Servo motor shaft, 100,000 a year. Stations are in mm behind the mounting face.

- Output: 14 h6 from −30, usable for 24; keyway 5 wide, 3 deep, 20 long, open at the tip; M4, 15 deep.
- Lip seal for a 15 mm shaft, from −3 to 2.
- Front bearing: 15 bore, 4.6 to 15.6, fitted from the front; it locates the shaft both ways.
- Rotor core: 16 bore, 25 to 75, with a 2.5 mm ring against each end. Both are pressed on from the rear.
- Rear bearing: 10 bore, 92 to 100, pushed forward by a spring.
- Encoder hub: 8 bore, seated at 107, reaching 114.2; a radial M3 screw at 110 stops it turning.

Loads: 196 N radial at −18, 68 N axial either way, 3.82 N m peak, 5000 rpm. Oil mist reaches the seal.

Diameters fall away from a single 19 mm collar, so everything slides on from its own end. The collar runs from 15.6 to 22.5 and stops the front bearing on one side and the first rotor ring on the other. A circlip groove at 3.5 holds the bearing from the front.

C45 is turned, then ground on its seats; the seal track is induction hardened against the lip. That track is 14.97 mm, so the bearing passes it freely before reaching its 15.004 seat. The core sits on a knurl of 16.06 and is held against slip by it.

Bending at the front bearing is 196 x 28.1 = 5.5 N m. Even on the 14.3 mm groove root that is only 19 MPa. Peak torque on the 11 mm round left under the keyway gives about 15 MPa. Stiffness and standard bores set the sizes, not strength.

A flat 0.5 deep at the tail takes the hub's screw, so its burr cannot jam the hub.

The part in build123d (millimetres):

```python
"""Shaft."""

from functools import cache
from math import radians, tan
from build123d import *

SHAFT_D, SHAFT_OUT, SHAFT_USABLE = 13.995, 30, 24
KEY_W, KEY_DEPTH, KEY_L = 5, 3, 20
END_THREAD, END_THREAD_L = 4, 15
PITCH = {2: 0.4, 2.5: 0.45, 3: 0.5, 4: 0.7}
LEAD_IN = 0.4
FRONT_BEARING = (15, 35, 11)
FRONT_BEARING_Z = 4.6
SHOULDER_Z = FRONT_BEARING_Z + FRONT_BEARING[2]
STACK_Z = 25
STACK_L = 50
CORE_BORE = 16
KNURL_FIT = 0.06
BALANCE_RING_T = 2.5
COLLAR_END_Z = STACK_Z - BALANCE_RING_T
COLLAR_D, NECK_D, TAIL_NECK_D, TAIL_D, TAIL_FLAT, TAIL_FLAT_L, CENTRE_D = 19, 14, 9.6, 8, 0.5, 6, 3.5
BEARING_FIT, SEAL_TRACK_D = 0.004, 14.97  # bearing seats k5
CLIP_GROOVE_D = 14.3
CLIP_GROOVE_W = 1.1
REAR_BEARING = (10, 26, 8)
REAR_BEARING_Z = 92
HUB_Z = 107
HUB_L = 6.2
DISC_T = 1
SHAFT_END_Z = HUB_Z + HUB_L + DISC_T
ON_FLOOR = (Align.CENTER, Align.CENTER, Align.MIN)


def slope(degrees):
    return tan(radians(degrees))


def half_section(*points):
    """A profile to revolve about z, from (radius, z) corners."""
    with BuildSketch(Plane.XZ) as section:
        with BuildLine():
            Polyline(*points, close=True)
        make_face()
    return section.sketch


def ring_section(inner_d, outer_d, z0, z1, edge=0):
    with BuildSketch(Plane.XZ) as section:
        with Locations((inner_d / 2, z0)):
            Rectangle((outer_d - inner_d) / 2, z1 - z0, align=(Align.MIN, Align.MIN))
        if edge:
            chamfer(section.vertices(), edge)
    return section.sketch


def tapped_hole(d, depth, drilled):
    """A blind thread along +z from z = 0, with its countersink and the tap drill's point."""
    r, core = d / 2, (d - PITCH[d]) / 2
    with BuildPart() as hole:
        revolve(half_section((0, 0), (r + 0.2, 0), (r, 0.2), (r, depth), (core, depth), (core, drilled),
                             (0, drilled + core * slope(20))), Axis.Z)
    return hole.part


def shaft_outline(stock=0):
    """(radius, z) from tip to tail; stock is left on the faces that are ground."""
    out, track = SHAFT_D / 2 + stock, SEAL_TRACK_D / 2 + stock
    front, rear = (FRONT_BEARING[0] + BEARING_FIT) / 2 + stock, (REAR_BEARING[0] + BEARING_FIT) / 2 + stock
    core, tail = (CORE_BORE + KNURL_FIT) / 2, (TAIL_D - 0.01) / 2 + stock
    step_z, core_end, rear_end = SHAFT_USABLE - SHAFT_OUT, STACK_Z + STACK_L + BALANCE_RING_T, REAR_BEARING_Z + REAR_BEARING[2]
    return [(out - 0.8, -SHAFT_OUT), (out, 0.8 - SHAFT_OUT), (out, step_z), (track, step_z + 1.2), (track, FRONT_BEARING_Z - CLIP_GROOVE_W),
            (front, FRONT_BEARING_Z), (front, SHOULDER_Z), (COLLAR_D / 2 - 0.3, SHOULDER_Z), (COLLAR_D / 2, SHOULDER_Z + 0.3),
            (COLLAR_D / 2, COLLAR_END_Z), (core, COLLAR_END_Z), (core, core_end + 0.5), (NECK_D / 2, core_end + 3.5), (NECK_D / 2, REAR_BEARING_Z - 0.3),
            (NECK_D / 2 - 0.3, REAR_BEARING_Z), (rear, REAR_BEARING_Z), (rear, rear_end), (TAIL_NECK_D / 2, rear_end + 1), (TAIL_NECK_D / 2, HUB_Z),
            (tail, HUB_Z), (tail, SHAFT_END_Z - LEAD_IN), (tail - LEAD_IN, SHAFT_END_Z)]


SHAFT_GROOVES = [(CLIP_GROOVE_D, FRONT_BEARING_Z - CLIP_GROOVE_W, CLIP_GROOVE_W), (FRONT_BEARING[0] - 0.4, SHOULDER_Z - 1.1, 1.1),
                 (CORE_BORE - 0.4, COLLAR_END_Z, 0.5), (REAR_BEARING[0] - 0.4, REAR_BEARING_Z, 1.1), (TAIL_D - 0.4, HUB_Z, 1.1)]


@cache
def make_shaft():
    with BuildPart() as shaft:
        revolve(half_section((0, -SHAFT_OUT), *shaft_outline(), (0, SHAFT_END_Z)), Axis.Z)
        for root, z, width in SHAFT_GROOVES:
            revolve(ring_section(root, COLLAR_D + 1, z, z + width), Axis.Z, mode=Mode.SUBTRACT)
        with Locations((0, 0, -SHAFT_OUT)):
            add(tapped_hole(END_THREAD, END_THREAD_L, END_THREAD_L + 3), mode=Mode.SUBTRACT)
            Cone(2.6, 2, 0.6, align=ON_FLOOR, mode=Mode.SUBTRACT)
        with Locations((0, 0, SHAFT_END_Z)):  # centre hole
            Cone(0, CENTRE_D / 2, CENTRE_D / 2 / slope(30), align=(Align.CENTER, Align.CENTER, Align.MAX), mode=Mode.SUBTRACT)
        with BuildSketch(Plane((0, SHAFT_D / 2 - KEY_DEPTH, -SHAFT_OUT), x_dir=(0, 0, 1), z_dir=(0, 1, 0))):
            SlotOverall(2 * KEY_L, KEY_W)
        extrude(amount=KEY_DEPTH + 1, mode=Mode.SUBTRACT)
        with Locations((0, TAIL_D / 2 - TAIL_FLAT, SHAFT_END_Z - TAIL_FLAT_L)):  # for the hub's set screw
            Box(TAIL_D, 1, TAIL_FLAT_L, align=(Align.CENTER, Align.MIN, Align.MIN), mode=Mode.SUBTRACT)
    return shaft.part


result = make_shaft()
```
